Design the rear cover of a robot torso that bows 60° forward at the waist. Its datum is the middle of the waist axis; all sizes are in mm.

It screws to metal faces 62 behind the axis, with M4 threads at 37.5 left and 77.5 right, 114 up, and at ±55, 190 up. The front cover ends at the axis up to 14 high, then slants to 15 ahead at 54 up. Its outside there is 226 wide at 46 up, 246 at 144, 264 at 204 and 274 from 289; its lower end is round, radius 85. A collar sits above 315 at the seam, dipping to 293 within ±55 at the back.

Hip covers, 170 high with round fronts of radius 85 about the axis, start 90 out and run back to the column; they don't bow with the torso. Shoulder barrels, 101 across, point 30° ahead of sideways through ±231 across, 87 ahead, 252 up. A column stands 150 behind. It comes off for service. Yearly need: 100, over five years.

The column leaves 150 mm behind the axis. The shell takes 90 of it at most, and its lower end follows the 85 radius, so it stays clear as the torso bows.

It is injection moulded in ABS, 3 mm thick with 1.2° of draft, and painted. Over 500 pieces the mould pays.

The threaded faces lie about 21 to 27 mm inside the skin. Four wells, 8 mm wide at the bottom, lead down to 3 mm floors that rest on the metal, so M4 x 10 screws do and don't bend the shell. The heads end well below the skin.

The shoulder openings have a radius of 53, 2.5 mm clear of the barrels. Less than half of each opening falls in this shell, so with the torso bowed away from the column it comes off to the rear, arms in place. The collar's edge falls toward the back and would catch the side walls by about 1 mm, so after the first 10 mm the shell is let down 2 mm. The hip cut-outs, radius 111, widen slightly rearward as mould draft. With a close radius of 88, their upper edge behind the axis would be a finger trap: it would open to about 33 mm over the hip cover as the torso bows, and shut to 3 mm as it straightens. At 111 it never comes nearer than 26 mm: the 25 mm that ISO 13854 asks for a finger, and 1 mm for tolerance. The front cover keeps its radius of 88, since its edge lies ahead of the axis and stays 3 mm from the round fronts at any bow; so the edge steps up by 23 mm at the seam.

The part in CadQuery (millimetres):

```python
"""Torso back. The origin is on the floor, under the middle of the column's front; the middle of the waist axis is at y = -150, z = 846. x points left, y to the rear, z up."""

import math
import cadquery as cq

WAIST_Y = -150
WAIST_Z = 846
HIP_R = 85
FINGER_GAP = 26  # over the hip covers, which don't bow with the torso; ISO 13854 asks 25
SHOULDER_X, SHOULDER_Y, SHOULDER_Z, SPLAY = 231, -237, 1098, 30
SHOULDER_R = 51
NECK_Z = 1180
GAP, SEAM = 1, 0.3  # between links that turn; round covers
CLEAR = {2.5: 2.9, 3: 3.4, 4: 4.5, 5: 5.5, 6: 6.6, 8: 9, 10: 11, 12: 13.5}  # ISO 273 medium


def figure(at, points):
    """A flat outline on the workplane at, through (x, y) or (x, y, radius)."""
    corners = []
    for k, p in enumerate(points):
        here, r = cq.Vector(*p[:2]), p[2] if len(p) > 2 else 0
        if not r:
            corners.append([here])
            continue
        a, b = ((cq.Vector(*q[:2]) - here).normalized() for q in (points[k - 1], points[(k + 1) % len(points)]))
        half = a.getAngle(b) / 2
        back = r / math.tan(half)
        corners.append([here + a * back, here + (a + b).normalized() * (r / math.sin(half) - r), here + b * back])
    path = at.moveTo(corners[-1][-1].x, corners[-1][-1].y)
    for first, *arc in corners:
        if arc or first is not corners[-1][-1]:
            path = path.lineTo(first.x, first.y)
        if arc:
            path = path.threePointArc(*[(v.x, v.y) for v in arc])
    return path.close()


def outline(x, y0, y1, z0, z1, n, mid, slope):
    """The section across X at x: y0 to y1 wide at height mid, z0 to z1 high. n: 2 an ellipse, 6 nearly square. Both halves lean in by slope, the draft."""
    y, half, edges = (y0 + y1) / 2, (y1 - y0) / 2, []
    for high, power in zip((z1 - mid, z0 - mid), n):
        lean = min(slope * abs(high), 0.6 * half)
        turns = [k * math.pi / 200 for k in range(201)]
        rise = [abs(math.sin(t)) ** (2 / power) if 0 < k < 200 else 0 for k, t in enumerate(turns)]
        fine = [(x, y + (half - lean * r) * math.copysign(abs(math.cos(t)) ** (2 / power), math.cos(t)), mid + high * r) for t, r in zip(turns, rise)]
        run = [0]
        for a, b in zip(fine, fine[1:]):
            run.append(run[-1] + math.dist(a, b))
        points = [fine[0]]
        for k in range(1, 12):
            s = run[-1] * k / 12
            i = sum(length <= s for length in run) - 1
            points.append([a + (b - a) * (s - run[i]) / (run[i + 1] - run[i]) for a, b in zip(fine[i], fine[i + 1])])
        points.append(fine[-1])
        ways = [cq.Vector(0, -lean, way * high).normalized() * (run[-1] / 12) for way in (1, -1)]
        edges.append(cq.Edge.makeSpline([cq.Vector(*p) for p in points], tangents=ways, parameters=list(range(13)), scale=False))
    return cq.Wire.assembleEdges(edges)


def rounded(row, depth, how):
    """Rows that close an end over depth: a "dome", or a disc about "y"."""
    x, y0, y1, z0, z1, n, mid = row
    y, rows = (y0 + y1) / 2, []
    for f in (0.12, 0.2, 0.3, 0.4, 0.5, 0.6, 0.7, 0.8, 0.87, 0.93, 0.97, 0.99, 1):
        rise = abs(depth) * math.sqrt(1 - f * f)
        fy, fz = {"dome": (f, f), "y": (1, f)}[how]
        rows.append((x + depth - math.copysign(rise, depth), y + (y0 - y) * fy, y + (y1 - y) * fy, mid + (z0 - mid) * fz, mid + (z1 - mid) * fz, n, mid))
    return rows


def even(rows):
    """Rows at even steps, on curves that pass through the given ones and never overshoot them."""
    flat = [(*r[:5], *(r[5] if isinstance(r[5], tuple) else (r[5], r[5])), r[6]) for r in rows]
    steps = [math.hypot(b[0] - a[0], max(abs(v - u) for u, v in zip(a[1:5], b[1:5]))) for a, b in zip(flat, flat[1:])]
    rates = [[(v - u) / h for u, v in zip(a, b)] for a, b, h in zip(flat, flat[1:], steps)]
    slopes = [rates[0], *([2 * p * q / (p + q) if p * q > 0 else 0 for p, q in zip(a, b)] for a, b in zip(rates, rates[1:])), rates[-1]]
    out, count = [], min(max(round(sum(steps) / 12), 14), 36)
    for i in range(count):
        s, k = i * sum(steps) / (count - 1), 0
        while k < len(steps) - 1 and s > steps[k]:
            s, k = s - steps[k], k + 1
        t, h = s / steps[k], steps[k]
        r = [(1 + 2 * t) * (1 - t) ** 2 * a + t * (1 - t) ** 2 * h * p + t * t * (3 - 2 * t) * b + t * t * (t - 1) * h * q for a, b, p, q in zip(flat[k], flat[k + 1], slopes[k], slopes[k + 1])]
        out.append((*r[:5], (r[5], r[6]), r[7]))
    return out


def body(rows, at, wall, start, end, draft):
    """A smooth solid along at's X through rows (x, y0, y1, z0, z1, n, mid). With wall: the room inside it. start, end: (depth, how) close an end."""
    if wall:
        slope = lambda k, i: (rows[min(k + 1, len(rows) - 1)][i] - rows[max(k - 1, 0)][i]) / (rows[min(k + 1, len(rows) - 1)][0] - rows[max(k - 1, 0)][0])
        rows = [(r[0], *(r[i] + wall * math.hypot(1, slope(k, i)) * (1 if i % 2 else -1) for i in range(1, 5)), *r[5:]) for k, r in enumerate(rows)]
    for way, (depth, how) in ((1, start), (-1, end)):
        first, rest = (rows[0], rows[1:]) if way > 0 else (rows[-1], rows[-2::-1])
        first = (first[0] + way * wall, *first[1:])
        rows = (rounded(first, way * max(depth - wall, 1), how) + rest)[::way]
    sections = [outline(*r, math.tan(math.radians(draft))).moved(cq.Location(at)) for r in even(rows)]
    return cq.Workplane(obj=cq.Solid.makeLoft(sections))


UP = cq.Plane.named("ZX")
DRAFT = 1.2
LEAN = math.tan(math.radians(DRAFT))
J1_FACE = 145
HIP_IN = 90
DRIVE_PLATE = (25, 50)
IDLER_PLATE = (-85, -70)
PLATE_BACK = -88
DECK_Z = 1030
DECK_T = 12
TORSO_WALL, SPLIT_Y, COLLAR_Z, WAY_R = 3, -165, 1161, SHOULDER_R + 2
PLATE_XS = [sum(DRIVE_PLATE) / 2, sum(IDLER_PLATE) / 2]
BACK_SCREWS = [(x, 960) for x in PLATE_XS] + [(x, DECK_Z + DECK_T / 2) for x in (-55, 55)]
TORSO_ROWS = [(WAIST_Z - HIP_R, -113, 113, -235, -65, 9, WAIST_Y), (856, -113, 113, -235, -65, 8, WAIST_Y), (892, -113, 113, -237, -65, (5.4, 3.6), SPLIT_Y), (932, -115.5, 115.5, -239, -64, (4.5, 2.6), SPLIT_Y),
              (990, -123, 123, -245, -62, (4.5, 2.1), SPLIT_Y), (1050, -132, 132, -251, -60, (4.5, 1.9), SPLIT_Y), (1100, -136, 136, -253, -60, (4.5, 1.85), SPLIT_Y),
              (1135, -137, 137, -250, -60, (4.5, 1.85), SPLIT_Y), (NECK_Z, -137, 137, -245, -60, (4.5, 1.85), SPLIT_Y)]
COLLAR_BACK = [(55, 1142, 8), (72, COLLAR_Z, 8)]  # half of its lower edge


def torso_skin(wall=0):
    z = WAIST_Z - HIP_R + wall + 1  # the drum's bottom is a flat V, as draft
    keel = (
        cq.Workplane("YZ", origin=(-150, 0, 0))
        .polyline([(WAIST_Y + run, z + abs(run) * LEAN) for run in (-30, 0, 30)] + [(WAIST_Y + 30, 700), (WAIST_Y - 30, 700)])
        .close()
        .extrude(300)
    )
    return body(TORSO_ROWS, UP, wall, start=(HIP_R, "y"), end=(22, "dome"), draft=DRAFT).cut(keel)


def hip_ways():
    """What the hip covers take from the shell, with room for a finger above them; it opens toward the back by 0.8 degrees, as draft."""
    r, rise = HIP_R + FINGER_GAP, math.tan(math.radians(0.8))
    at = cq.Plane((HIP_IN - GAP, WAIST_Y - r, WAIST_Z), (-rise, 1, 0), (1, rise, 0))
    profile = [(0, -110), (200, -110), (200, r + (200 - r) * rise), (0, r - r * rise, r)]
    return figure(cq.Workplane(at), profile).extrude(90).mirror("YZ", union=True)


def shoulder_ways():
    """The holes for the shoulders."""
    c, s = math.cos(math.radians(SPLAY)), math.sin(math.radians(SPLAY))
    at = cq.Plane((SHOULDER_X - J1_FACE * c, SHOULDER_Y + J1_FACE * s, SHOULDER_Z), (0, 0, 1), (c, -s, 0))
    return cq.Workplane(at).workplane(offset=-22).circle(WAY_R).extrude(22 + 70).mirror("YZ", union=True)


def collar_zone(gap):
    """Its lower edge falls from the split to the back, as draft for the shell."""
    def rim(y):
        drop = gap + 1.3 * LEAN * abs(y - SPLIT_Y)
        half = [(x, z - drop, r) for x, z, r in [*COLLAR_BACK, (170, COLLAR_Z, 0)]] + [(170, 1200, 0)]
        return figure(cq.Workplane("XZ", origin=(0, y, 0)), half + [(-x, z, r) for x, z, r in half[::-1]]).val()

    return cq.Workplane(obj=cq.Solid.makeLoft([rim(SPLIT_Y), rim(-45)], True))


def chest_zone(gap):
    return (
        cq.Workplane("YZ", origin=(-190, 0, 0))
        .polyline([(-290, 700), (WAIST_Y + gap, 700), (WAIST_Y + gap, 860), (SPLIT_Y + gap, 900), (SPLIT_Y + gap, 1230), (-290, 1230)])
        .close()
        .extrude(380)
    )


def cone(d, y, point, length=40):
    """Widens to the rear from y, as draft; point is (x, z)."""
    x, z = point
    return cq.Workplane(obj=cq.Solid.makeLoft([
        cq.Wire.makeCircle(d / 2 + run * LEAN, cq.Vector(x, y + run, z), cq.Vector(0, 1, 0)) for run in (0, length / 2, length)
    ]))


lump = torso_skin().cut(collar_zone(SEAM)).cut(hip_ways())
room = torso_skin(TORSO_WALL)
for x, z in BACK_SCREWS:
    lump = lump.cut(cone(8, PLATE_BACK + 3, (x, z)))
    hole = cq.Workplane("XZ", origin=(x, PLATE_BACK, z)).circle(CLEAR[4] / 2).extrude(-3)
    room = room.cut(cone(13, PLATE_BACK, (x, z)).cut(hole))

result = lump.cut(chest_zone(SEAM / 2)).cut(room).cut(shoulder_ways())
```
